A fan on an upright crankshaft cools a model helicopter's engine, whose cylinder points forward. The air duct is split on the middle plane; design the starboard half.

Datum: crankshaft axis, at the top of the drive washer. y is forward, z up, x to starboard.

- Fan: 52 mm across, z 3 to 16. Its hub, 28 mm across, continues upward.
- Just below the datum: the drive washer, 22 mm across, on the engine's 24 mm nose.
- Crankcase: 36 mm across, round the crankshaft axis, from z -67 to -29.
- Cylinder axis: z -48. Fins of radius 18.5 from y 18 to 51, head of radius 21 from y 51 to 66. A glow plug faces forward on this axis.
- Carburettor: y 8 to 42, z -20.5 to -5.5, with a fuel inlet on its starboard side that hangs down to z -23.6; keep it outside the duct.
- Clutch bell above: from z 24.
- Side plate: 1.9 mm thick, inner face at x 30, with screw slots at y 37.5 and 59.5, z 8, for 2.9 x 9.5 tapping screws.
- A 4 mm speed probe stands on the middle plane at y -23, below the fan.
- Engine surface: 130 °C.
- 1,000 a year.

Air has to go from the fan, past the carburettor and round the fins without escaping. That curved duct suits injection moulding, and glass-filled nylon stands the 130 °C engine beside it.

The wall is 1.5 mm. It clears the fan by 2 mm at the side and 0.5 to 1 mm above, so little air leaks back over the vanes. A 44 mm inlet leaves a ring round the 28 mm hub. The duct then turns down ahead of the carburettor into a cowl 20 mm from the cylinder's axis inside, 1.5 mm off the barrel fins. Its outlet is below, so most of the air must cross the fins to leave.

The mould opens sideways, with 1° of draft on the walls. Two bosses reach the side plate, with 2.3 mm holes for the tapping screws. The holes break through into the duct, after 5.3 mm in the rear boss and 7.4 mm in the front one; the screws reach 7.6 mm past the plate and plug them. Half-holes on the parting face take the crankcase, the drive washer, the probe and the glow plug's driver.

CAD program (OpenSCAD, mm):

```openscad
/* Shroud right. */

$fn = 128;
eps = 0.01;

MAIN_MODULE = 0.7;
MAIN_TEETH = 170;
PINION_TEETH = 20;
ENGINE_Y = MAIN_MODULE * (MAIN_TEETH + PINION_TEETH) / 2;
INSIDE = 30;
CYLINDER_Z = 80;
HUB_Z = 128;
SHROUD_WALL = 1.5;
SHROUD_SCREWS = [[104, 136], [126, 136]];
SHROUD_TOP = 18.5;
SHROUD_INLET = 44;
// from the brief's datum
COWL_REAR = 14;
COWL_LEG = 45.5;
COWL_FRONT = 68.5;
COWL_ROOF = -24;
COWL_END = -66;
COWL_HALF = 21.5;
MAGNET_R = 23;

DUCT_REAR = -32;
DUCT_FLOOR = -3;
CORNER = 4;
DRAFT = 1;

// A hole that goes down from the origin.
module drill(d, depth) {
    translate([0, 0, -depth]) cylinder(h = depth + eps, d = d);
}

// A drafted block with rounded corners; its nominal size is at z = 0.
module drafted(xs, ys, bottom, top, inset) {
    r = CORNER - inset;
    hull()
        for (x = [xs[0] + CORNER, xs[1] - CORNER], y = [ys[0] + CORNER, ys[1] - CORNER])
            translate([x, y, bottom])
                cylinder(h = top - bottom, r1 = r - bottom * tan(DRAFT), r2 = r - top * tan(DRAFT));
}

// The drafted fillet in the corner between the duct and its leg.
module inner_corner(bottom, inset) {
    r = CORNER + inset;
    low = bottom - eps;
    high = INSIDE + eps;
    translate([COWL_LEG - CORNER, DUCT_FLOOR - CORNER, 0])
        difference() {
            translate([0, 0, bottom]) cube([r + 1, r + 1, INSIDE - bottom]);
            translate([0, 0, low])
                cylinder(h = high - low, r1 = r + low * tan(DRAFT), r2 = r + high * tan(DRAFT));
        }
}

// Half the duct, about the brief's datum, but here x is forward, y up and z to starboard; the mould opens along z.
// It leads the air down past the carburettor into a cowl that lies 1.5 off the sides of the barrel fins and 0.6 to 1 off the head's front edge, and is open only below them.
module shroud_body(inset, bottom = 0) {
    radius = INSIDE - 0.5 - inset;
    end = COWL_END - 8;
    difference() {
        union() {
            intersection() {
                union() {
                    drafted([DUCT_REAR, COWL_FRONT], [DUCT_FLOOR, SHROUD_TOP], bottom, INSIDE, inset);
                    drafted([COWL_LEG, COWL_FRONT], [end, SHROUD_TOP], bottom, INSIDE, inset);
                    inner_corner(bottom, inset);
                }
                rotate([90, 0, 0])
                    linear_extrude(180, center = true)
                        hull() {
                            circle(radius);
                            translate([76, 0]) circle(radius - 7);
                        }
            }
            drafted([COWL_REAR, COWL_LEG + 10], [end, COWL_ROOF], bottom, COWL_HALF - inset, inset);
        }
        translate([0, end - 1, -1])
            cube([80, COWL_END - inset - end + 1, INSIDE + 2]);
    }
}

difference() {
    union() {
        shroud_body(0);
        for (p = SHROUD_SCREWS)
            translate([p[0] - ENGINE_Y, p[1] - HUB_Z, 0])
                cylinder(h = INSIDE, r1 = 3.7, r2 = 3.2);
    }
    shroud_body(SHROUD_WALL, -eps);
    translate([0, SHROUD_TOP + 2, 0]) rotate([-90, 0, 0]) drill(SHROUD_INLET, 6);
    // Room for the crankcase and the glow plug's driver
    translate([0, COWL_END, 0]) rotate([90, 0, 0]) drill(38, COWL_ROOF - 4 - COWL_END);
    translate([COWL_FRONT + 1, CYLINDER_Z - HUB_Z, 0]) rotate([0, 90, 0]) drill(14, 4);
    rotate([-90, 0, 0]) drill(25, 6);
    translate([-MAGNET_R, 0, 0]) rotate([-90, 0, 0]) drill(4, 6);
    for (p = SHROUD_SCREWS)
        translate([p[0] - ENGINE_Y, p[1] - HUB_Z, INSIDE]) drill(2.3, 9);
}
```
